- Sits between two springs under a tricycle saddle and keeps both in line with the wire loop that carries them.
- Datum: the top of the lower spring's first turn.
- Above: a coil spring, 29 mm outside, 3 mm wire, pressing down with up to 275 N.
- Below: the lower spring's flat top turn, 2.5 mm wire on a 31 mm mean diameter. It lies on a loop of 5.5 mm wire of the same mean diameter.
- Through the middle: a 6 mm stud that moves up and down, leans up to 8 degrees and shifts up to 5 mm sideways. It must not touch.
- Steel wires should not rub on each other; rain and grit.
- 40,000 a year.

A moulded ring can centre three pieces of wire at once and keep the two springs apart. PA6 is tough, slides well and stands rain.

A flange 33.5 mm across and 1.5 mm thick lies on the lower spring's top turn and spreads the coil's force over it. Above it a spigot, 22.2 mm across and 3 mm high, fits inside the coil with 0.4 mm to spare all round. Below, a cone starts at 27.7 mm and narrows as it goes 6.5 mm down into the loop. At the nearest it is 0.7 mm clear of the turn and 0.5 mm clear of the loop. Its slope lets it find its own way in at assembly.

The bore is 18.8 mm at the top and widens downward by 1.5 degrees a side. That gives the stud more than 6 mm of room all round and lets the mould's core draw out.

The model, in FreeCAD:

```python
"""Spring seat. Its flange lies on the lower spring, the hive. A spigot centres the coil, and a cone centres the hive in the wire loop."""

from math import radians, tan

import FreeCAD as App
import Part
from FreeCAD import Vector

PLAY = 0.4
SPRING_D = 29
SEAT_FLANGE, SEAT_UP, SEAT_DOWN, SEAT_BORE, SEAT_CONE = 1.5, 3, 6.5, 18.8, 19  # spring seat
HIVE_WIRE = 2.5
HIVE_R = 15.5
SPRING_WIRE = 3


def seat_bore():
    """The room for the stud, which swings with the saddle."""
    top = SEAT_FLANGE + SEAT_UP
    r = SEAT_BORE / 2
    height = top + SEAT_DOWN
    return Part.makeCone(r + height * tan(radians(1.5)), r, height, Vector(0, 0, -SEAT_DOWN))


flange, spigot, cone = HIVE_R + HIVE_WIRE / 2, SPRING_D / 2 - SPRING_WIRE - PLAY, HIVE_R - HIVE_WIRE / 2 - PLAY
seat = Part.makeCylinder(flange, SEAT_FLANGE).multiFuse([
    Part.makeCylinder(spigot, SEAT_UP, Vector(0, 0, SEAT_FLANGE)),
    Part.makeCone(cone - SEAT_DOWN * tan(radians(SEAT_CONE)), cone, SEAT_DOWN, Vector(0, 0, -SEAT_DOWN)),
]).removeSplitter()

# the inner corners, where the spigot and the cone meet the flange
corners = [
    e for e in seat.Edges
    if isinstance(e.Curve, Part.Circle)
    and -0.1 < e.Curve.Center.z < SEAT_FLANGE + 0.1
    and e.Curve.Radius < flange - 0.1
]
seat = seat.makeFillet(PLAY, corners).cut(seat_bore())

result = seat
Part.show(result)
```
